Design the flexing gear of a 120 to 1 strain wave reducer, which carries 147 N m at worst to an arm, in grease. Heights run from the arm's face. A ball bearing, 49.06 mm outside and 7.2 mm wide, centred at 24.7 mm, bends the gear 0.23 mm out and in, 4,000 times a minute. A fixed gear of 242 teeth, module 0.21 on a 51.28 mm circle, lies from 19 to 29 mm; the mesh is 0.27 mm deep. The teeth enter through a fixed ring's 52 mm bore, which begins at 4.9 mm. The output ring, 90 mm across, seats at 3 mm, with a 78 mm recess 2.35 mm deep for a pilot and a 1.5 mm O-ring. The arm has a 70 mm spigot, 2.5 mm high, and twelve M3 bolts on an 84 mm circle. Midway between bolts, four M3 screws hold the gear to the output ring; the arm has a relief for each head, 6 mm wide and 3.5 mm deep. Yearly need: 6,000. The shop's hobs start at module 0.3.

The torque enters inside a 52 mm bore and leaves on an 84 mm circle, so the part is a hat: toothed tube, thin diaphragm, flat rim.

Tube and diaphragm are 0.32 mm thick. At 147 N m the tube's shear is 147,000 / (2π x 24.7² x 0.32) = 120 MPa. The corner between them keeps that wall round a 1 mm radius.

The 240 teeth are 51.09 mm over the tips and pass the bore. They are crowned along their length, so the ends run free. Behind them the tube drops below the roots, where ring broaches can run out; the module is too fine for the hobs. Broaches leave straight flanks, so the crown needs a finishing pass.

The 42CrMo4 forging is quenched and tempered first, so no heat distorts the teeth. The shop turns and broaches it with a thick wall, grinds it thin, then tumbles it. The 77.99 mm pilot, 1.2 mm long, is ground true to the tube and leaves 1.15 mm for the O-ring.

The model, in CadQuery:

```python
"""Flexspline. The hat: rim, diaphragm and toothed tube, free and round as it is machined.
The wave generator springs the tube's end oval by 0.23 mm, which sinks the teeth MESH_DEPTH into the circular spline's on the long axis."""

import math
import cadquery as cq

RIM_T = 3
BODY_L = 29
FLANGE_D = 90  # pilot, h7
FLANGE_PCD = 84
FLANGE_HOLES = 12
RECESS_D = 70  # pilot in the rim, H7
BOLT_HOLE = 3.5  # clears the user's M3 bolts
EDGE = 0.3  # broken edges
LEAD = 0.5  # the teeth are lofted so far past both ends, then trimmed
SCREWS = 4  # they hold the rim to the output ring, on the same circle as the bolts
RIM_SCREW_ANGLE = 0.5 * 360 / FLANGE_HOLES  # their heads stand on the rim, as is usual in this frame; the user's flange has four reliefs, 6 x 3.5 deep
FLEX_TEETH = 240
MODULE = 0.21
SHIFT = 1  # in modules: the teeth lie on 50.82
MESH_DEPTH = 0.27  # on the long axis; on the short one the tips pass each other by 2 x 0.23 less this
DEDENDUM = 1.25 * MODULE
FLANK_ANGLE, FLANK_END = 12, 0.02  # the straight's lean, and its end above the pitch circle
TIP_ARC_R = 0.3
FLEX_GAP = 0.333
CROWN_R, CROWN_Z = 250, 22
FLEX_PITCH_R = MODULE * (FLEX_TEETH / 2 + SHIFT)
FLEX_TIP_R = FLEX_PITCH_R + MESH_DEPTH / 2
FLEX_ROOT_R = FLEX_PITCH_R - DEDENDUM
TUBE_BORE = 49.06  # the flexible bearing's outside; the tube and that ring stand free and round, without the travelling wave
TUBE_WALL = 0.32  # tube and diaphragm
TOOTH_W = 10.4
TOOTH_RAMP, RAMP_R = 3, FLEX_ROOT_R - 0.05  # from the plain tube up to just under the teeth's root
TOOTH_EDGE = 0.2
TUBE_LEAD = (0.15, 0.5)  # for the flexible bearing, across and along
TUBE_CORNER = 1
RIM_CORNER = 0.6  # where the diaphragm leaves the rim
TOOTH_Z = BODY_L - TOOTH_W
TOOTH_FOOT = TOOTH_Z - (FLEX_TIP_R - RAMP_R)
PILOT_D, PILOT_L, PILOT_PLAY = 78, 1.2, 0.01  # ground true to the tube, as its seat is to the raceway
DIAPHRAGM_Z = RIM_T + PILOT_L  # its front, level with the pilot's end


def section(*corners, chamfers=(), fillets=()):
    """Half section of a turned piece through corners (radius, z). chamfers and fillets: (number of the corner, size)."""
    half = cq.Sketch().polygon([*corners, corners[0]])
    for k, size in chamfers:
        half = half.reset().vertices(cq.selectors.NearestToPointSelector((*corners[k], 0))).chamfer(size)
    for k, size in fillets:
        half = half.reset().vertices(cq.selectors.NearestToPointSelector((*corners[k], 0))).fillet(size)
    return half.reset()


def turned(half):
    """The half section turned about the part's axis."""
    return cq.Workplane("XZ").placeSketch(half).revolve(360, (0, 0, 0), (0, 1, 0))


def crown(z):
    """How far the flexspline's teeth fall below their full height at z."""
    return (z - CROWN_Z) ** 2 / (2 * CROWN_R)


def tooth_gap(width, depth, pitch_r, tip_r):
    """Points of the gap on +x and of the tooth tip after it: tip arc, flank, root arc, flank, tip arc, tip."""
    lean = math.radians(FLANK_ANGLE)
    root_r = (width / 2 - depth * math.tan(lean)) * math.cos(lean) / (1 - math.sin(lean))
    root = (pitch_r - depth, 0)
    root_end = (root[0] + root_r * (1 - math.sin(lean)), root_r * math.cos(lean))
    flank_end = (pitch_r + FLANK_END, width / 2 + FLANK_END * math.tan(lean))

    # the tip arc runs from the flank to the tip circle
    cx, cy = flank_end[0] - TIP_ARC_R * math.sin(lean), flank_end[1] + TIP_ARC_R * math.cos(lean)
    c = math.hypot(cx, cy)
    tip_angle = math.atan2(cy, cx) - math.acos((c**2 + tip_r**2 - TIP_ARC_R**2) / (2 * c * tip_r))
    tip = (tip_r * math.cos(tip_angle), tip_r * math.sin(tip_angle))
    middle = (lean + math.atan2(tip[0] - cx, cy - tip[1])) / 2
    tip_middle = (cx + TIP_ARC_R * math.sin(middle), cy - TIP_ARC_R * math.cos(middle))

    side = [root_end, flank_end, tip_middle, tip]
    pitch = 2 * math.pi / FLEX_TEETH
    land = [(tip_r * math.cos(a), tip_r * math.sin(a)) for a in (pitch / 2, pitch - tip_angle)]
    return [(x, -y) for x, y in reversed(side)] + [root] + side + land


def flex_teeth(z):
    """Outline of the flexspline's teeth at z; the first stands on +x. Flanks and tips follow the crown, and the roots run straight."""
    gap = tooth_gap(FLEX_GAP, DEDENDUM - crown(z), FLEX_PITCH_R - crown(z), FLEX_TIP_R - crown(z))
    edges = []
    for k in range(FLEX_TEETH):
        turn = 2 * math.pi * (k + 0.5) / FLEX_TEETH
        cos, sin = math.cos(turn), math.sin(turn)
        p = [cq.Vector(x * cos - y * sin, x * sin + y * cos, z) for x, y in gap]
        edges += [
            cq.Edge.makeThreePointArc(p[0], p[1], p[2]),
            cq.Edge.makeLine(p[2], p[3]),
            cq.Edge.makeThreePointArc(p[3], p[4], p[5]),
            cq.Edge.makeLine(p[5], p[6]),
            cq.Edge.makeThreePointArc(p[6], p[7], p[8]),
            cq.Edge.makeThreePointArc(p[8], p[9], p[10]),
        ]
    return cq.Wire.assembleEdges(edges)


def toothed_band():
    """The flexspline's open end: the crowned teeth, their chamfers, and the bore under them."""
    bore = TUBE_BORE / 2
    outlines = [flex_teeth(z) for z in (TOOTH_FOOT - LEAD, CROWN_Z, BODY_L + LEAD)]
    blank = turned(section((bore, TOOTH_FOOT), (RAMP_R, TOOTH_FOOT), (FLEX_TIP_R + EDGE, TOOTH_Z + EDGE), (FLEX_TIP_R + EDGE, BODY_L - TOOTH_EDGE - EDGE),
                           (FLEX_TIP_R - TOOTH_EDGE, BODY_L), (bore + TUBE_LEAD[0], BODY_L), (bore, BODY_L - TUBE_LEAD[1])))
    return cq.Workplane(obj=cq.Solid.makeLoft(outlines)).intersect(blank, clean=False)


bore, tube, back = TUBE_BORE / 2, TUBE_BORE / 2 + TUBE_WALL, DIAPHRAGM_Z - TUBE_WALL
pilot = (PILOT_D - PILOT_PLAY) / 2
band = toothed_band()
hat = turned(section((RECESS_D / 2, 0), (FLANGE_D / 2, 0), (FLANGE_D / 2, RIM_T), (pilot, RIM_T), (pilot, DIAPHRAGM_Z), (tube, DIAPHRAGM_Z),
                     (tube, TOOTH_FOOT - TOOTH_RAMP), (RAMP_R, TOOTH_FOOT), (bore, TOOTH_FOOT), (bore, back), (RECESS_D / 2, back),
                     chamfers=[(0, EDGE), (1, EDGE), (2, EDGE), (4, EDGE)],
                     fillets=[(5, TUBE_CORNER), (9, TUBE_CORNER + TUBE_WALL), (10, RIM_CORNER)]))
hat = (
    hat.copyWorkplane(cq.Workplane("XY", origin=(0, 0, RIM_T)))
    .polarArray(FLANGE_PCD / 2, 0, 360, FLANGE_HOLES)
    .hole(BOLT_HOLE, RIM_T)
    .polarArray(FLANGE_PCD / 2, RIM_SCREW_ANGLE, 360, SCREWS)
    .hole(BOLT_HOLE, RIM_T)
)

result = hat.union(band, clean=False)
```
